Design the spring that carries a relay's moving contact and its 10 A. Distances run from the armature's rocking edge towards the contact.

A plastic carrier is moulded round the part from 3.75 to 8.25 mm and must hold it firmly. The contact is a rivet with a 1.8 mm shank, at 18.8 mm. At rest a fixed contact bears on it from above, and the spring there stands 0.15 mm higher than in the carrier; pulled in, another bears on it from below. It should press with 0.15 to 0.4 N both at rest, when the spring is bent 0.16 mm at the contact, and pulled in, when it is bent 0.25 mm.

Behind the carrier, a stranded wire 1 mm across is hooked in and soldered from above, well clear of the armature's iron 1.15 mm below. The cover is 5.5 mm above.

Neighbouring poles are 10 mm apart and need 3 mm of air between them. The part flexes at every operation, five million times, at up to 120 °C. 1,500,000 a year.

Spring and conductor in one means beryllium copper; brass would relax at this heat. It is stamped from hardened 0.2 mm strip.

Width is 6.2 mm, which leaves 3.8 mm to the next pole. Free length is 18.8 - 8.25 = 10.55 mm, so the stiffness is about 3 x 128,000 x 0.00413 / 10.55³ = 1.35 N/mm. That gives 0.22 N at rest and 0.34 N pulled in. Stress at the carrier is 0.34 x 10.55 / 0.041 = 87 MPa, low for five million bends.

The blade tapers towards its tip. A kink ahead of the carrier raises the contact: 1° as loaded, 1.1° more when free. Inside the carrier, a 1.6 mm hole lets resin through to lock the leaf.

Behind it, the tail turns up 37° on a 0.8 mm radius. That lifts the 1.3 mm wire eye about 4 mm off the iron and presents it to the soldering iron from above.

The part in FreeCAD (millimetres):

```python
"""Leaf, drawn as loaded at rest: its kink is formed to 2.1 degrees.

x = 0 is the armature's rocking edge, and the contact lies towards -x.
"""

import math

import FreeCAD as App
import Part
from FreeCAD import Vector

EYE_D = 1.3
CARRIER_X = -6
LEAF_T = 0.2
LEAF_W = 6.2
LEAF_R = 0.8
LEAF_BEND_X, TAIL_ANGLE, TAIL_L, TAIL_EYE, ANCHOR_D = -3.2, 37, 6.2, 4.8, 1.6
KINK_X = -10.3
KINK = 1
KINK_R = 4
LEAF_REACH = 8.5
SHANK_D = 1.8
LEAF = [(KINK_X, LEAF_W / 2, 0), (LEAF_BEND_X, LEAF_W / 2, 0)]
LEAF_HOLES = [(CARRIER_X, 0, ANCHOR_D)]
LEAF_BLADE = [(0, LEAF_W / 2, 0), (3.6, LEAF_W / 2, 5), (LEAF_REACH + 2.7, 2.2, 2)]
LEAF_TAIL = [(0, LEAF_W / 2, 0), (4, LEAF_W / 2, 1), (TAIL_L, 1.2, 0.6)]


def whole(half):
    """A half outline and its mirror image."""
    return half + [(x, -y, r) for x, y, r in reversed(half)]


def outline(half):
    corners = [(Vector(x, y, 0), r) for x, y, r in reversed(whole(half))]
    rounded = []
    for i, (p, r) in enumerate(corners):
        if not r:
            rounded.append((p, None, p))
            continue
        u = (corners[i - 1][0] - p).normalize()
        v = (corners[(i + 1) % len(corners)][0] - p).normalize()
        middle = (u + v).normalize()
        a = u.getAngle(v) / 2
        setback = r / math.tan(a)
        rounded.append((p + u * setback, p + middle * (r / math.sin(a) - r), p + v * setback))
    edges = []
    for i, (start, middle, end) in enumerate(rounded):
        edges.append(Part.LineSegment(rounded[i - 1][2], start).toShape())
        if middle is not None:
            edges.append(Part.Arc(start, middle, end).toShape())
    return Part.Face(Part.Wire(edges))


def plate(half, t, holes=()):
    part = outline(half).extrude(Vector(0, 0, t))
    for x, y, d in holes:
        part = part.cut(Part.makeCylinder(d / 2, t + 2, Vector(x, y, -1)))
    return part


def bend(width, t, r, angle):
    """A bend that starts at the origin along +x and turns up."""
    w = width / 2
    profile = Part.Face(Part.makePolygon([
        Vector(0, -w, 0), Vector(0, w, 0), Vector(0, w, t), Vector(0, -w, t), Vector(0, -w, 0),
    ]))
    return profile.revolve(Vector(0, 0, t + r), Vector(0, -1, 0), angle)


def beyond(t, r, angle):
    """Where the flange after that bend starts."""
    return App.Placement(Vector(0, 0, 0), App.Rotation(Vector(0, 1, 0), -angle), Vector(0, 0, t + r))


AT_BEND = App.Placement(Vector(LEAF_BEND_X, 0, 0), App.Rotation())
AT_KINK = App.Placement(Vector(KINK_X, 0, 0), App.Rotation(Vector(0, 0, 1), 180))

leaf = plate(LEAF, LEAF_T, LEAF_HOLES)

tail = plate(LEAF_TAIL, LEAF_T, [(TAIL_EYE, 0, EYE_D)])
tail_bend = bend(LEAF_W, LEAF_T, LEAF_R, TAIL_ANGLE)
blade = plate(LEAF_BLADE, LEAF_T, [(LEAF_REACH, 0, SHANK_D)])
blade_bend = bend(LEAF_W, LEAF_T, KINK_R, KINK)

leaf = leaf.multiFuse([
    tail_bend.transformed(AT_BEND.toMatrix()),
    tail.transformed((AT_BEND * beyond(LEAF_T, LEAF_R, TAIL_ANGLE)).toMatrix()),
    blade_bend.transformed(AT_KINK.toMatrix()),
    blade.transformed((AT_KINK * beyond(LEAF_T, KINK_R, KINK)).toMatrix()),
]).removeSplitter()

result = leaf
Part.show(result)
```
